- A robot's base joint needs a lining for its hollow centre, so that a 5.3 mm cable bundle never touches the spinning motor shaft.
- Datum: rear end of the output flange's pilot, z = 0, positive toward the output.
- Output flange: 9.05 mm bore from z = 0 to 18.5. The tube turns with it, 178° each way. A rubber guard needs 2 mm of free tube beyond that.
- Motor shaft: 11 mm bore, up to 3,000 rpm round the tube.
- Shaft seal: for a 10 mm shaft, runs at z = −21 to −24 and keeps gear grease from the motor.
- Rear end: a 9 × 14 × 3 mm ball bearing, front face at z = −70, then a pressed-on encoder ring to z = −76.3, then 2 mm for another guard.
- The encoder ring measures the joint's angle, so the tube must run true.
- 1,000 a year.

A seal lip rubs on this tube at π × 0.01 m × 50 rev/s = 1.6 m/s, so the surface must be hard and smooth. I turn it from 420 stainless tube, harden it and grind the seats. Aluminium would wear under the lip.

The bore is 8 mm, which lets the 5.3 mm bundle twist freely. The ends are 9 mm outside, with 0.5 mm walls, to suit flange and bearing. The middle is 10 mm, with a 1 mm wall. That leaves 0.5 mm all round inside the shaft.

The thicker middle also gives two shoulders. The front one stops against the flange when the tube is bonded in, and the rear one locates the ball bearing. A 1 mm taper at the rear shoulder lets the seal slide on without cutting its lip.

The tube is 99.1 mm long, so the bearing at its far end is what keeps the encoder ring true.

The part in FreeCAD (millimetres):

```python
"""Arm cable tube. The brief's datum, the rear end of the output flange's pilot, lies at z = 23.9 here."""

import FreeCAD as App
import Part
from FreeCAD import Vector

CENTRING = 0.01  # the play of each spigot that centres a part of the gear
EDGE = 0.3  # lead-in chamfer, and edge break
BOSS_THICK = 2  # of the flexspline
RING_PROUD = 0.5  # the output bearing's inner ring, over the outer one
FRONT_WALL = 5.5
COVER_SPIGOT = 1.5
WINDING_ROOM = 0.8
TUBE_WALL, TUBE_STEP, TUBE_LEAD_IN = 0.5, 1, 1  # cable tube: its ends' wall, its thicker middle, that one's 14 degree lead-in
TUBE_BEARING_WIDTH = 3
GUARD_GRIP = 2
GUARD_LIP = 1
OUTPUT_SENSOR_ROOM = 1.3
OUTPUT_RING_THICK = 1.2
RING_GAP = 0.4

# Z points to the output, and z = 0 is the circular spline's face toward the motor.
cup_length = 27.9
clamp = (29, 2.5)  # the clamp plate's diameter and thickness
bearing_width = 11
flange_thick = 6
tube_d = 9
stack = 20
winding = 2.5  # height of the end windings
cover_flange = 2.5
pillar = 16

land_d = tube_d + TUBE_STEP
z_bearing_front = cup_length + bearing_width
z_output = z_bearing_front + RING_PROUD
z_ledge = z_output + flange_thick
z_clamp = cup_length - BOSS_THICK - clamp[1]
z_pilot = z_clamp + 0.5  # short of the cup screws' heads
z_stack = -FRONT_WALL - WINDING_ROOM - winding
z_leads = z_stack - stack - winding
z_cover = z_leads - 0.7
z_housing_end = z_cover - COVER_SPIGOT
z_brake = z_housing_end - cover_flange
z_board = z_brake - pillar
z_output_ring = z_board + OUTPUT_SENSOR_ROOM
z_carrier = z_output_ring + OUTPUT_RING_THICK + RING_GAP
z_tube_bearing = z_carrier + TUBE_BEARING_WIDTH
z_hub_end = z_board - 0.4
z_tube_end = z_hub_end - EDGE - GUARD_GRIP
z_tube_front = z_ledge - GUARD_LIP


def half_section(*corners):
    """The face of a turned piece from its corners (diameter, z); a third number chamfers that corner."""
    points = [Vector(c[0] / 2, 0, c[1]) for c in corners]
    outline = []
    for k, (corner, point) in enumerate(zip(corners, points)):
        neighbours = points[k - 1], points[(k + 1) % len(points)]
        outline += [point + (n - point).normalize() * corner[2] for n in neighbours] if len(corner) > 2 else [point]
    return Part.Face(Part.makePolygon(outline + outline[:1]))


def cable_tube_section(stock=0):
    """The seal runs on its hard middle, whose shoulders bear on the output flange and carry the tube bearing. Stock is left for grinding."""
    bore, seat, land = tube_d - 2 * TUBE_WALL, tube_d - CENTRING + stock, land_d + stock
    return half_section((bore, z_tube_end), (seat, z_tube_end, 0.2), (seat, z_tube_bearing), (land - TUBE_STEP / 2, z_tube_bearing),
                        (land, z_tube_bearing + TUBE_LEAD_IN), (land, z_pilot), (tube_d, z_pilot), (tube_d, z_tube_front, EDGE),
                        (bore, z_tube_front))


result = cable_tube_section().revolve(Vector(0, 0, 0), Vector(0, 0, 1), 360)
Part.show(result)
```
